Each knee hinge of a leg exerciser has two facing halves, each holding one frame tube. Design the half for the right side. Datum: the hinge axis, and the middle plane between the halves.

- Tube: 20 mm diameter, its axis 6 mm outward of the middle plane, its end 27 mm from the hinge axis. It is bonded in, and located by a 4 mm blind rivet through one wall at 42 mm.
- Hinge: a 9.96 mm brass bush through both halves. A washer 1 mm thick and 46 mm across lies between them; a shim bears 6 mm out.
- Outside: a round cover of 49.6 mm seats 12.5 mm out, with two 2.9 mm tapping screws 33 mm apart.
- Under the cover, a sensor or damper floats by ears with 6.6 mm slots round those screws' supports, 7.8 mm out.
- The other half turns through 130° and must pass the tube's socket.
- Load: 200 N across the hinge. 4,000 a year.

A round case, a tube socket and screw posts in one piece call for a moulding. Glass-filled PA6 gives the stiffness that the hinge needs.

The case is 50 mm across and 12 mm deep, with a 3 mm floor and a 2 mm rim. Its middle is a hub with a 10.1 mm bore, 5.5 mm long. At 200 N the pressure is 200 / (9.96 x 5.5) = 3.7 MPa. Two posts of 6.6 mm, narrowing outward, take the cover's screws and carry the floating ears.

The socket is 26 mm outside and reaches 52 mm from the axis, so it holds 25 mm of tube. A slide forms its bore, which widens toward the mouth for draft and leaves room for the adhesive. Where the socket stands proud of the case, it is cut back to just over 25 mm radius, so that the other half and the cover pass.

The 4.1 mm rivet hole is drilled afterwards, through one wall. The mould itself is symmetrical and can serve the left side too.

The part in build123d (millimetres):

```python
"""Right knee half."""

import math
from functools import cache
from build123d import *

def tan(degrees):
    return math.tan(math.radians(degrees))


def put(origin, z=(0, 0, 1), x=None):
    """The place at origin whose Z and X point as given."""
    return Plane(origin, x_dir=x, z_dir=z).location


X = Vector(1, 0, 0)
Y = Vector(0, 1, 0)
DRAFT, PIN_DRAFT = 1, 0.55
RIVET_HOLE = 4.1
RAIL_D = 20
THIGH_Y, CALF_Y = 132, 120
KNEE_Y = (THIGH_Y + CALF_Y) / 2
KNEE_R, KNEE_EDGE, KNEE_GAP, KNEE_RIM, KNEE_HUB, KNEE_BORE = 25, 24.8, 0.5, 12.5, 6, 10.1
SOCKET_D, SOCKET_L, SOCKET_AXIS, RAIL_START, RIVET_AT = 26, 52, THIGH_Y - KNEE_Y, 27, 42
KNEE_SCREWS = [(-16.5, 0), (16.5, 0)]
RAIL_BORE = RAIL_D + 0.1


def turned(profile):
    """A solid about Z from its (radius, height) corners."""
    with BuildPart() as solid:
        with BuildSketch(Plane.XZ):
            Polygon(*profile, align=None)
        revolve(axis=Axis.Z)
    return solid.part


def taper(diameter, start, end, draft=DRAFT):
    """A round pin along Z that has its diameter at start and narrows toward end; a negative draft widens it."""
    return turned([(0, start), (diameter / 2, start), (diameter / 2 - abs(end - start) * tan(draft), end), (0, end)])


def rod(diameter, start, way, length):
    return Solid.make_cylinder(diameter / 2, length, Plane(start, z_dir=way))


def knee_socket():
    """The rail's room in a knee half."""
    with BuildPart() as room:
        with Locations(put((0, 0, SOCKET_AXIS), X)):
            add(taper(RAIL_BORE, RAIL_START - 7, SOCKET_L, -PIN_DRAFT))
        Cylinder(RAIL_START, 60, mode=Mode.SUBTRACT)
    return room.part


@cache
def knee_moulding():
    edge, floor = KNEE_EDGE, KNEE_GAP + 3
    with BuildPart() as half:
        add(rod(SOCKET_D, (15, 0, SOCKET_AXIS), X, SOCKET_L - 15))
        chamfer(half.edges().sort_by(Axis.X)[-1], 0.8)
        add(turned([(0, -8), (KNEE_R + 0.6, -8), (KNEE_R + 0.4, KNEE_GAP), (edge - 1, KNEE_GAP), (edge - 1, KNEE_RIM),
                    (KNEE_R + 0.1, KNEE_RIM), (KNEE_R + 0.3, 20), (0, 20)]), mode=Mode.SUBTRACT)  # room for the other half and the cover
        add(turned([(KNEE_BORE / 2, KNEE_GAP), (edge, KNEE_GAP), (KNEE_R, SOCKET_AXIS), (edge, KNEE_RIM), (edge - 2, KNEE_RIM), (edge - 2.2, floor),
                    (8.6, floor), (8.5, KNEE_HUB), (KNEE_BORE / 2, KNEE_HUB)]))
        with Locations(*KNEE_SCREWS):
            add(taper(6.6, floor, KNEE_RIM))
            add(taper(2.35, KNEE_RIM, floor - 1, PIN_DRAFT), mode=Mode.SUBTRACT)
        add(knee_socket(), mode=Mode.SUBTRACT)
    return half.part


with BuildPart() as half:
    add(knee_moulding())
    add(rod(RIVET_HOLE, (RIVET_AT, 0, SOCKET_AXIS), Y, SOCKET_D), mode=Mode.SUBTRACT)

result = half.part
```
